At the foot of a robot arm, one thick cable plugs into a socket on the front of a cast box. This part closes the box's window and holds the socket. The datum is the window's centre.

- Window: 54 mm wide, 86 mm high. Round it the box has M4 threads at (±35, ±47). Its flat face is at least 92 mm wide and 128 mm high.
- Socket: M30 × 1.5 thread, 12 mm long, with a 40 mm flange in front and a nut 5 mm thick behind.
- An earth screw sits inside at (17, −33), 22 mm behind the face. Its wire needs room.
- People trip over the cable: 300 N straight out.
- Seen and scuffed by customers; wiped with damp cloths.
- 200 needed a year.

A flat plate does the whole job, so it is cut by laser from 5052-H32 sheet, 3.04 mm thick, with no tooling. Black anodising gives a hard face with no paint to chip.

The cable's pull bends the plate hardest between its screw rows, 94 mm apart, with the socket 33 mm from the upper row and 61 mm from the lower. Through the socket hole, 84 − 30.4 = 53.6 mm of section is left. The stress is (300 × 33 × 61/94)/(53.6 × 3.04²/6) = 78 MPa, about half the sheet's yield of 160 MPa. Plate and nut together take 8 mm of the socket's 12 mm thread.

At 84 × 108 mm the plate overlaps the window by 15 mm at the sides and 11 mm at top and bottom. It stays inside the flat face. The 30.4 mm socket hole sits 14 mm above centre, which puts it 47 mm above the earth screw and leaves the wires room. The screw holes are 4.5 mm and the corners have a 4 mm radius.

The model, in CadQuery:

```python
"""Connector panel."""

import cadquery as cq

CLEAR = {2: 2.4, 2.5: 2.9, 3: 3.4, 4: 4.5, 5: 5.5, 6: 6.6, 10: 11}
PANEL_W = 84
PANEL_H = 108
PANEL_T = 3.04
PANEL_Z = 66
PANEL_INSET = 7
SOCKET_Z, SOCKET_M = 80, 30


def panel_screws():
    """(x, z) of the panel's screws, with z up from the foot of the box, PANEL_Z below the window's centre."""
    return [(a * (PANEL_W / 2 - PANEL_INSET), PANEL_Z + b * (PANEL_H / 2 - PANEL_INSET)) for a in (1, -1) for b in (1, -1)]


panel = (
    cq.Workplane("XY")
    .rect(PANEL_W, PANEL_H)
    .extrude(PANEL_T)
    .edges("|Z")
    .fillet(4)
)
panel = (
    panel.faces(">Z")
    .workplane(origin=(0, 0, PANEL_T))
    .pushPoints([(x, z - PANEL_Z) for x, z in panel_screws()])
    .hole(CLEAR[4])
)
panel = (
    panel.faces(">Z")
    .workplane(origin=(0, 0, PANEL_T))
    .center(0, SOCKET_Z - PANEL_Z)
    .hole(SOCKET_M + 2 * 0.2)
)

result = panel
```
